Two places in a work prosthesis need the same finger-tightened M6 screw, which makes 400 a year.

In the tool holder it takes up play on a 10 mm shank. The thread runs from the holder's surface, 11 mm from the shank's axis, to the bore at 5 mm. It is centred 12 mm from the mouth, while a groove in the shank, 1 mm deep, reaches from 8.2 to 11.2 mm. The screw must press on the full diameter beyond that groove. A second 10 mm socket crosses the first at right angles, with its axis 11 mm from the mouth, and the same screw must hold a shank there. That shank's groove reaches from 0.2 mm short of the screw's axis to 2.8 mm past it.

In a pencil holder the thread is 5 mm long and opens into the crown of an 8 mm cross hole. There the screw must clamp round handles from 5 to 8 mm. It is turned by the fingers of one hand, often wet or dirty.

The pencil holder sets the length. A 5 mm handle on the floor of an 8 mm hole has its top 3 mm below the crown, so the screw needs 5 + 3 = 8 mm under its collar just to touch it. With those 8 mm and no more, the collar lands as the tip touches, and a 5 mm handle stays loose. So the screw has 9 mm, which gives 1 mm for tightening. In the tool holder, with 6 mm of thread, 9 mm leaves 3 mm for tightening before the collar lands.

The tip is flat, 4.8 mm across and 1.2 mm long. Centred at 12 mm it reaches to 14.4 mm, so it bears on 3.2 mm of full shank past the groove. In the second socket the shank's crest runs 1 mm off the tip's centre, where the tip reaches 2.2 mm to each side, so it bears on 2.2 - 0.2 = 2 mm of full shank. 

For wet fingers the head is 11 mm across and 6 mm long, with a straight knurl of 24 grooves. An 8 mm collar, 3 mm long, lifts it off the surface. A 4.5 mm relief under the collar lets the thread run fully in. Everything is round, so it is turned from 11SMnPb30, which cuts and threads cleanly, and nickel plated against damp.

CAD program (build123d, mm):

```python
"""Thumb screw."""

import math
from build123d import *

EDGE = 0.5  # usual chamfer
RELIEF = {4: (2.9, 1.3), 6: (4.5, 1.6), 8: (6, 2)}  # thread reliefs: diameter, width
ON_BASE = (Align.CENTER, Align.CENTER, Align.MIN)
THUMB_THREAD = 6
THUMB_L = 9  # under the collar: 8 to touch a 5 mm handle in the pencil holder, and 1 to tighten
THUMB_COLLAR_D = 8
THUMB_COLLAR_L = 3
THUMB_HEAD_D = 11
THUMB_HEAD_L = 6
THUMB_TIP_D, THUMB_TIP_L = 4.8, 1.2  # the flat tip lies along the crest of a shank in either socket, and reaches past its groove
THUMB_RIBS, THUMB_RIB_DEPTH = 24, 0.3


def half_section(outside, inside=None):
    """The sketch of a turned piece, from its outside and its bore; both run toward +z."""
    inside = inside or [(0, outside[0][1]), (0, outside[-1][1])]
    edges = []
    for line in (outside, inside):
        for a, b in zip(line, line[1:]):
            p, q = Vector(a[0] / 2, a[1]), Vector(b[0] / 2, b[1])
            if len(b) > 2:
                bulge = b[2] - math.copysign(math.sqrt(b[2] ** 2 - (q - p).length ** 2 / 4), b[2])
                edges.append(Edge.make_three_point_arc(p, (p + q) / 2 + (q - p).normalized().cross(Vector(0, 0, 1)) * bulge, q))
            else:
                edges.append(Edge.make_line(p, q))
    ends = [(outside[k], inside[k]) for k in (0, -1) if outside[k][:2] != inside[k][:2]]
    return Plane.XZ * Face(Wire(edges + [Edge.make_line((a[0] / 2, a[1]), (b[0] / 2, b[1])) for a, b in ends]))


def barrel(d, z0, z1, start=EDGE, end=EDGE):
    """The outline of a plain diameter with chamfered ends; negative chamfers open a bore's mouths."""
    return [(d - 2 * start, z0)] * bool(start) + [(d, z0 + abs(start)), (d, z1 - abs(end))] + [(d - 2 * end, z1)] * bool(end)


def groove(d, z0, z1, outer):
    """The sketch of a turned groove."""
    return half_section([(outer + 1, z0), (outer + 1, z1)], [(d, z0), (d, z1)])


def relief(d, shoulder, way=-1):
    """The groove at the end of a thread; way points from the shoulder to the thread."""
    return groove(RELIEF[d][0], *sorted((shoulder, shoulder + way * RELIEF[d][1])), d)


THUMB_START = THUMB_TIP_L - THUMB_L
THUMB_OUTLINE = [(THUMB_TIP_D, -THUMB_L), *barrel(THUMB_THREAD, THUMB_START, 0, (THUMB_THREAD - THUMB_TIP_D) / 2, 0), (THUMB_COLLAR_D, 0), (THUMB_COLLAR_D, THUMB_COLLAR_L), *barrel(THUMB_HEAD_D, THUMB_COLLAR_L, THUMB_COLLAR_L + THUMB_HEAD_L, 1, 1)]

with BuildPart() as screw:
    revolve(half_section(THUMB_OUTLINE), Axis.Z)
    with Locations((0, 0, THUMB_COLLAR_L)), PolarLocations(THUMB_HEAD_D / 2, THUMB_RIBS):  # a straight knurl
        Box(THUMB_RIB_DEPTH * math.sqrt(2), THUMB_RIB_DEPTH * math.sqrt(2), THUMB_HEAD_L, rotation=(0, 0, 45), align=ON_BASE, mode=Mode.SUBTRACT)
    revolve(relief(THUMB_THREAD, 0), Axis.Z, mode=Mode.SUBTRACT)

result = screw.part
```
